Both ends of a research car need a soft, light bumper that touches cones and posts first and can be pushed by hand.

Datum is the middle of its mounting plane. Four M8 screws come from the car's side, 170 and 220 mm left and right, 160 mm above ground. The steel behind the plane is 78 mm wide at each pair of screws. At full lock the front tyres come to about 85 mm behind the plane. The car's length limit leaves 245 mm in front of it. The bumper should cover most of the 1,160 mm width over the tyres, and stay at least 85 mm above ground when the car is empty.

Pushing a laden car up a ramp takes 560 N. Sun, rain, frost. We need 60 a year.

At 60 a year, an injection mould a metre wide cannot pay. Rotomoulding needs only a simple two-part mould and gives a closed hollow body without ribs or joints. HDPE suits the process and stays tough in frost. Sun turns plain HDPE brittle, so the powder must be a UV-stabilised grade.

- **Section:** 105 mm deep and 125 mm high with a 4 mm wall. The edges are rounded by 40 to 50 mm, so that the powder spreads evenly and nothing sharp meets a leg. The underside lies 92 mm above ground.
- **Plan:** 500 mm straight, then each end sweeps back by 24 degrees and closes in a round tip. The width is about 1,030 mm. The tips reach 45 mm behind the mounting plane, clear of the steered tyres.
- **Fixing:** the wall is too thin for a thread. Four 11 mm holes, drilled after moulding in the flat part of the back, take M8 rivet nuts.

A shallow crease runs low along the front face.

CAD program (CadQuery, mm):

```python
"""Bumper. The origin lies at mid-depth on its underside, 92 mm above ground; the mounting plane is y = 52.5."""

from math import cos, radians, sin
import cadquery as cq

BUMPER_W = 105
BUMPER_H = 125
BUMPER_WALL = 4
BUMPER_Z = 92
BUMPER_STRAIGHT, BUMPER_SWEEP_R, BUMPER_SWEEP, BUMPER_RADII = 500, 520, 24, (50, 40)
BUMPER_FIX_X, BUMPER_FIX_Z, RIVET_NUT_D = (170, 220), 160, 11
SIDES = (-1, 1)


def bumper_body(wall):
    """The bumper's skin, or with a wall its hollow; the car lies toward +y."""
    half, z0, z1 = BUMPER_W / 2 - wall, wall, BUMPER_H - wall
    low, high = (r - wall for r in BUMPER_RADII)
    section = (
        cq.Sketch()
        .polygon([(half, z0), (half, z1), (-half, z1), (-half, z0), (half, z0)])
        .vertices("<Y").fillet(low)
        .reset()
        .vertices(">Y").fillet(high)
        .reset()
    )
    tip = (
        cq.Sketch()
        .polygon([(0, z0), (0, z1), (-half, z1), (-half, z0), (0, z0)])
        .vertices("<X and <Y").fillet(low)
        .reset()
        .vertices("<X and >Y").fillet(high)
        .reset()
    )
    a = radians(BUMPER_SWEEP)
    centre = (BUMPER_STRAIGHT / 2 + BUMPER_SWEEP_R * sin(a), BUMPER_SWEEP_R * (1 - cos(a)), 0)

    straight = (
        cq.Workplane("YZ", origin=(-BUMPER_STRAIGHT / 2, 0, 0))
        .placeSketch(section)
        .extrude(BUMPER_STRAIGHT)
    )
    bend = (
        cq.Workplane("YZ", origin=(BUMPER_STRAIGHT / 2, 0, 0))
        .placeSketch(section)
        .revolve(BUMPER_SWEEP, (BUMPER_SWEEP_R, 0, 0), (BUMPER_SWEEP_R, 1, 0))
    )
    cap = (
        cq.Workplane(cq.Plane(origin=centre, xDir=(-sin(a), cos(a), 0), normal=(cos(a), sin(a), 0)))
        .placeSketch(tip)
        .revolve(180, (0, 0, 0), (0, 1, 0))
    )
    end = bend.union(cap)

    # the crease low on its face
    r = 9 + wall
    d = r * sin(radians(45))
    crease = (
        cq.Workplane("XY", origin=(0, -BUMPER_W / 2 + 1.5, 22))
        .moveTo(-150 - r, 0)
        .threePointArc((-150 - d, -d), (-150, -r))
        .lineTo(150, -r)
        .threePointArc((150 + d, -d), (150 + r, 0))
        .close()
        .revolve(360, (0, 0, 0), (1, 0, 0))
    )
    return straight.union(end).union(end.mirror("YZ")).cut(crease)


BUMPER_HOLES = [(s * x, BUMPER_FIX_Z - BUMPER_Z) for s in SIDES for x in BUMPER_FIX_X]

skin, hollow = bumper_body(0), bumper_body(BUMPER_WALL)
bores = (
    cq.Workplane("XZ", origin=(0, BUMPER_W / 2, 0))
    .pushPoints(BUMPER_HOLES)
    .circle(RIVET_NUT_D / 2)
    .extrude(2 * BUMPER_WALL)
)

result = skin.cut(hollow).cut(bores)
```
